The moving jaw of a carton gripper hangs from two guide shafts, and this piece joins one shaft to the jaw's rail. Measured from the shaft's centre, the rail's flat side runs from 49.6 to 139.6 mm below. Four M8 bolts pass through it, 20 mm to either side, 72.1 and 117.1 mm down. The shaft stands square on the piece with a foot 50 mm across, held by an M10 screw from the other side. When the jaw clamps, 1,980 N act 142 mm below the shafts, and the two shafts share the moment. A flat plate passes 38 mm above the shaft's centre. Weight counts against the robot's payload. We need 800 a year.

Clamping bends the piece out of its plane. Each shaft takes 1,980 × 0.142 / 2 = 141 N m, and that moment runs unchanged from the shaft's foot down to the rail.

Aluminium 6061-T6 plate of 12.7 mm keeps the weight down. Below the shaft's foot, the weakest section is at the upper pair of bolts, where 72 − 2 × 9 = 54 mm remain. The stress there is at most 141,000 / (54 × 12.7² / 6) = about 97 MPa, well below the alloy's yield.

The lower part is 72 mm wide and covers the rail's full 90 mm, so the four bolts clamp on a broad face. The top closes in a 30 mm radius round the shaft. That surrounds the 50 mm foot and stays 8 mm below the plate above.

The blank is laser-cut, and a jig places the four 9 mm holes and the 11 mm one. The piece is then tumbled.

The part in FreeCAD (millimetres):

```python
"""Hanger. y points up, and the shaft's centre lies at (0, -177.4); z = 0 is the face that meets the rail and the shaft's foot."""

import math
import FreeCAD as App
import Part
from FreeCAD import Vector

CLEAR = {3: 3.4, 4: 4.5, 5: 5.5, 6: 6.6, 8: 9, 10: 11, 12: 13.5, 16: 17.5, 20: 22}
CENTRE = ((0, 0),)


def polar(r, angle, origin=(0, 0)):
    return origin[0] + r * math.cos(math.radians(angle)), origin[1] + r * math.sin(math.radians(angle))


def plus(a, b):
    return a[0] + b[0], a[1] + b[1]


def grid(xs, ys, origin=(0, 0)):
    return [plus(origin, (x, y)) for x in xs for y in ys]


def both(size):
    return -size, size


def drilled(d, top, depth, at=CENTRE):
    return [Part.makeCylinder(d / 2, depth + 1, Vector(x, y, top - depth)) for x, y in at]


THIN_SHEET = 1.52
TRAY_FLOOR = -122
MAIN_THICKNESS = 15.88
MAIN_UNDER = TRAY_FLOOR - THIN_SHEET - MAIN_THICKNESS
RAIL_HEIGHT = 90
RAIL_Z = -272
RAIL_TOP = RAIL_Z + RAIL_HEIGHT / 2
JAW_PLATE = 12.7
AXIS_DROP = 38
AXIS_Z = MAIN_UNDER - AXIS_DROP
HANGER_HALF, HANGER_HOLES = 36, grid(both(20), both(RAIL_HEIGHT / 4), (0, RAIL_Z))
HANGER_DRILLING = drilled(CLEAR[8], JAW_PLATE, 16, HANGER_HOLES) + drilled(CLEAR[10], JAW_PLATE, 17, [(0, AXIS_Z)])


def hanger_blank():
    under = RAIL_TOP - RAIL_HEIGHT
    hub_radius = 30

    # The flanks run from the rail's top corners tangent to the hub
    drop = RAIL_TOP - AXIS_Z
    flank = math.degrees(math.atan2(drop, HANGER_HALF) + math.acos(hub_radius / math.hypot(HANGER_HALF, drop)))
    right, crown, left = [Vector(*polar(hub_radius, angle, (0, AXIS_Z)), 0) for angle in (flank, 90, 180 - flank)]

    sides = Part.makePolygon([
        left,
        Vector(-HANGER_HALF, RAIL_TOP, 0),
        Vector(-HANGER_HALF, under, 0),
        Vector(HANGER_HALF, under, 0),
        Vector(HANGER_HALF, RAIL_TOP, 0),
        right,
    ])
    hub = Part.Arc(right, crown, left).toShape()
    blank = Part.Face(Part.Wire(sides.Edges + [hub])).extrude(Vector(0, 0, JAW_PLATE))

    for y, radius in ((under, 5), (RAIL_TOP, 20)):
        corners = [e for e in blank.Edges
                   if e.BoundBox.ZLength > JAW_PLATE / 2
                   and abs(abs(e.CenterOfMass.x) - HANGER_HALF) < 0.01
                   and abs(e.CenterOfMass.y - y) < 0.01]
        blank = blank.makeFillet(radius, corners)
    return blank


result = hanger_blank().cut(HANGER_DRILLING)
Part.show(result)
```
